The flat strip in the bottom of a welded aluminium rescue boat, under its waterjet. The jet's cast intake stands on it and draws water through it. Sizes run from the middle of the strip's aft edge, y forward.

- The hull leaves a gap 480 mm wide at y = 0 that narrows evenly to 212 mm at y = 1,520. A wall is welded to its aft end and a ramp to its fore end. The bottom plates lie higher than the strip aft, so upright cheeks of 6 mm plate stand on its long edges from y = 0 to 1,280 and join it to them; forward of that the bottom plates are welded straight to it.
- The intake's base, 310 by 600 mm, lies on top on a gasket 2.5 mm thick when squeezed. It has ten M10 threads at x = ±137, y = 277.5 to 777.5 in steps of 125.
- A grate of 236 by 536 mm with 20 mm corners, centred at y = 527.5, must come out downward.
- The jet's whole thrust, up to 10 kN along the boat, passes from the intake into this piece.
- The underside must be smooth to the water. Sea water; 30 a year.

The intake needs a flat, stiff seat and the water needs a smooth face, so this is one laser-cut plate of 5052-H32, which welds to the hull round it.

Flush screws settle the thickness. The countersink for an M10 head is 22.4 mm wide over an 11 mm hole, so 5.7 mm deep. In 6 mm plate that would leave a 0.3 mm edge. In 15 mm it leaves 9.3 mm of straight hole under the head.

The ten screws share 10 kN of thrust, 1 kN each. Their heads centre them 0.5 mm clear of the straight hole walls, so the countersinks take it: a head whose rim is blunted to 19 mm bears on 60 mm², at about 17 MPa, which is little for this plate. The opening is 238 by 538 mm, so the grate has 1 mm all round. About 7 mm of plate remains between countersink and opening. At the foremost screws some 23 mm remains to the outer edge, which keeps the seam clear of the heads.

The holes are drilled and countersunk from below after cutting.

The model, in CadQuery:

```python
"""Keel pad, with its underside at z = 0. Here y runs from the boat's transom, so the strip's aft edge lies at y = 380."""

import math
import cadquery as cq

DEADRISE = 23
THICK = 12
HEAVY = 15
GASKET_SEATED = 2.5
SUNK_D = 22.4  # countersink for ISO 10642 M10
POCKET_Y = 380
PAD_AFT_X = 240
PAD_END_Y = 1900
PAD_Z = 45
BASE_SCREW_X = 137
BASE_SCREW_PITCH = 125
GRATE = (236, 536)
GRATE_Z = -542


def tan(a):
    return math.tan(math.radians(a))


PAD_END_X = PAD_Z / tan(DEADRISE)
WALL_Y = POCKET_Y - THICK
JET_Y = WALL_Y - GASKET_SEATED
BASE_SCREWS = [(s * BASE_SCREW_X, GRATE_Z + k * BASE_SCREW_PITCH) for s in (1, -1) for k in range(-2, 3)]


def both_sides(points):
    """Starboard points, closed by their mirror images."""
    return [*points, *[(-x, y) for x, y in reversed(points) if x]]


opening = (
    cq.Workplane("XY", origin=(0, JET_Y - GRATE_Z, 0))
    .box(GRATE[0] + 2, GRATE[1] + 2, HEAVY, centered=(True, True, False))
    .edges("|Z")
    .fillet(21)
)

pad = (
    cq.Workplane("XY")
    .polyline(both_sides([(PAD_AFT_X, POCKET_Y), (PAD_END_X, PAD_END_Y)]))
    .close()
    .extrude(HEAVY)
    .cut(opening)
    # seen from below, the local y runs forward to aft, as the screws' z does
    .faces("<Z")
    .workplane(origin=(0, JET_Y, 0))
    .pushPoints(BASE_SCREWS)
    .cskHole(2 * 5.5, SUNK_D, 90)
)

result = pad
```
